When a robot's hinged lid opens, this link must stop it before the gas spring beside it reaches its full length of 265 mm. It connects two parallel pins of 7.95 mm diameter, one on the lid and one on the frame, which are 175 mm apart with the lid shut, come as near as 174 mm just after it starts to rise, and must be held at 262 mm when it is open; on each pin there is 3 mm of width between a flange and a spacer. The steady pull is about 250 N, and a lid thrown open may bring 1,000 N, in damp and salty air; 20 a year.

The pins' distance changes by 88 mm, so the link has a round hole for one pin and a slot for the other. The end of the slot is the stop. With the play on both pins taken up it acts at 262.2 mm, 2.8 mm before the spring runs out.

It is laser cut from 2.5 mm stainless 304 and tumbled. Coating would wear off in the slot. The thickness leaves 0.5 mm of side play in the 3 mm gap.

Hole and slot are 8.4 wide, which turns freely on 7.95 pins. The slot starts at 171 mm between centres, so the pin has about 3 mm to spare at its nearest point.

The link is 18 wide, which leaves 4.8 mm on each side of the slot. At 1,000 N that gives 1,000 / (2 × 4.8 × 2.5) = 42 MPa, low for this steel.

The model, in build123d:

```python
"""Check link. Swings on the lid's pin; the frame's pin runs in its slot"""

import math
from build123d import *

SIDE_T = 2.5
DECK_Z = 456
HINGE_Y = 275
HOOD_ANGLE = 20
KNUCKLE = 5
LID_PIN = (HINGE_Y - KNUCKLE / 2 * math.tan(math.radians(HOOD_ANGLE / 2)), DECK_Z + KNUCKLE / 2)
LID_OPEN = 110
STAY_L = 265
LINK_L = STAY_L - 3
LINK_W = 18
LINK_HOLE = 8.4
STAY_LID = (LID_PIN[0] + 62, LID_PIN[1] - 24)
STAY_Z = 406
STAY_PIN_D = 7.95


def toward(point, length, angle):
    return point[0] + length * math.cos(math.radians(angle)), point[1] + length * math.sin(math.radians(angle))


def heading(a, b):
    return math.degrees(math.atan2(b[1] - a[1], b[0] - a[0]))


def swung(point, centre, angle):
    return toward(centre, math.dist(centre, point), heading(centre, point) + angle)


STAY_OPEN = swung(STAY_LID, LID_PIN, LID_OPEN)
STAY_FRAME = (STAY_OPEN[0] + math.sqrt(LINK_L**2 - (STAY_OPEN[1] - STAY_Z) ** 2), STAY_Z)
STAY_SHUT = math.dist(STAY_LID, STAY_FRAME)

first, last = STAY_SHUT - 4, LINK_L - (LINK_HOLE - STAY_PIN_D) / 2
with BuildPart() as link:
    with BuildSketch():
        with Locations((LINK_L / 2, 0)):
            SlotCenterToCenter(LINK_L, LINK_W)
        Circle(LINK_HOLE / 2, mode=Mode.SUBTRACT)
        with Locations(((first + last) / 2, 0)):
            SlotCenterToCenter(last - first, LINK_HOLE, mode=Mode.SUBTRACT)
    extrude(amount=SIDE_T)

result = link.part
```
